Power key of a handheld controller. A lamp on the board below must show through it. Heights are from the deck's top face.

1. Deck hole 11.0 mm across; deck 1.5 mm thick.
2. The key works a tactile switch on the hole's axis: round plunger 3.5 mm across, top at −3.8 mm, travel 0.25 mm, force 1.6 N. The switch body ends 13.2 mm below the deck face.
3. Under the deck, on one side, two ribs hang down to −3.25 mm with a 2.0 mm gap between them. They start 5.55 mm from the axis. They are there to stop the key turning.
4. It goes in from below before the board and can't fall out upward.
5. It stands 2 to 4 mm proud.
6. Needed: 200,000 a year.

Light has to pass, so this is clear polycarbonate, injection moulded and parted under the ears.

A socket 3.7 mm across slides 3 mm down over the plunger and seats on its top, so the switch carries and returns the key. Two ears reach 1.1 mm beyond the 10.6 mm cap, with 0.5 mm up to the deck, and hold the key captive. One ear is 1.6 mm wide and runs in the 2.0 mm gap. The other is 2.6 mm wide and doesn't fit there, so the key can't go in the wrong way round. The ears start at −3 mm, so at full travel the narrow one is still between the ribs.

A solid cap this wide would sink and cloud. A ring-shaped hollow round the socket leaves a 1.1 mm outer wall and a roof of about 1.5 mm. The domed top stands 2.6 mm above the deck.

CAD program (build123d, mm):

```python
"""Large key, about its axis. The deck's top face, the brief's zero, lies at z = 32."""

import math
from build123d import *

DRAFT = 1
DECK = 32
WALL = 1.5
CEILING = DECK - WALL
KEY_TOP = 34.3
LARGE_KEY_R = 5.3
KEY_EARS = CEILING - 1.5
EAR_REACH = 1.1
WIDE_EAR = 2.6
NARROW_EAR = 1.6
SWITCH_HEIGHT, PLUNGER_R = 13, 1.75  # 6 x 6 x 13 tactile switch
BOARD_Z, BOARD_T = 14, 1.2
BOARD_TOP = BOARD_Z + BOARD_T


def tan(degrees):
    return math.tan(math.radians(degrees))


def level(z):
    return Plane.XY.offset(z)


def outline(corners):
    """A polygon through (x, y) or (x, y, corner radius)."""
    if sum(a[0] * b[1] - a[1] * b[0] for a, b in zip(corners, [*corners[1:], corners[0]])) < 0:
        corners = corners[::-1]
    points, edges, ends = [Vector(c[:2]) for c in corners], [], []
    for k, (corner, here) in enumerate(zip(corners, points)):
        back, ahead = (points[k - 1] - here).normalized(), (points[(k + 1) % len(points)] - here).normalized()
        reach = (corner[2] if len(corner) > 2 else 0) / tan(back.get_angle(ahead) / 2)
        ends.append((here + back * reach, here + ahead * reach))
        edges.append([Edge.make_tangent_arc(ends[-1][0], -back, ends[-1][1])] if reach else [])
    for k, (_, start) in enumerate(ends):
        edges[k].append(Edge.make_line(start, ends[(k + 1) % len(ends)][0]))
    return Face(Wire([edge for pair in edges for edge in pair]))


def frame(x0, x1, y0, y1, radius=0):
    return outline([(x0, y0, radius), (x1, y0, radius), (x1, y1, radius), (x0, y1, radius)])


def drafted(sketch, start, end, angle=DRAFT):
    """The sketch, true at the height start, drawn to the height end and narrowing on its way."""
    with BuildPart() as prism:
        with BuildSketch(level(start)):
            add(sketch)
        extrude(amount=end - start)
        if angle:
            draft([f for f in prism.faces() if abs(f.normal_at().Z) < 0.01], Plane((0, 0, start), z_dir=(0, 0, end - start)), angle)
    return prism.part


def turned(profile):
    """A solid of revolution about z through (radius, z) or (radius, z, corner radius)."""
    with BuildPart() as solid:
        with BuildSketch(Plane.XZ):
            add(outline(profile))
        revolve(axis=Axis.Z)
    return solid.part


def key_cap(radius, top):
    """A key that sits on its switch, captive by two ears under the deck; the narrow one runs between two ribs."""
    ears, seat = KEY_EARS, BOARD_TOP + SWITCH_HEIGHT
    with BuildPart() as key:
        add(turned([(0, seat - 3), (PLUNGER_R + 1.15, seat - 3), (PLUNGER_R + 1.2, ears), (radius, ears), (radius - 0.06, top - 0.7, 1.1), (radius / 2, top, 6), (0, top)]))
        for s, width in ((1, NARROW_EAR), (-1, WIDE_EAR)):
            add(drafted(frame(-width / 2, width / 2, 0, s * (radius + EAR_REACH), 0.4), ears, ears + 1, 0))
        add(turned([(0, seat - 3), (PLUNGER_R + 0.25, seat - 3), (PLUNGER_R + 0.1, seat - 2.7), (PLUNGER_R + 0.1, seat), (1.4, seat), (1.3, top - 1.6), (0, top - 1.6)]), mode=Mode.SUBTRACT)
    return key.part


with BuildPart() as key:
    add(key_cap(LARGE_KEY_R, KEY_TOP + 0.3))
    add(turned([(PLUNGER_R + 1.2, KEY_EARS), (LARGE_KEY_R - 1.1, KEY_EARS), (LARGE_KEY_R - 1.2, KEY_TOP - 1.5), (PLUNGER_R + 1.27, KEY_TOP - 1.5)]), mode=Mode.SUBTRACT)

result = key.part
```
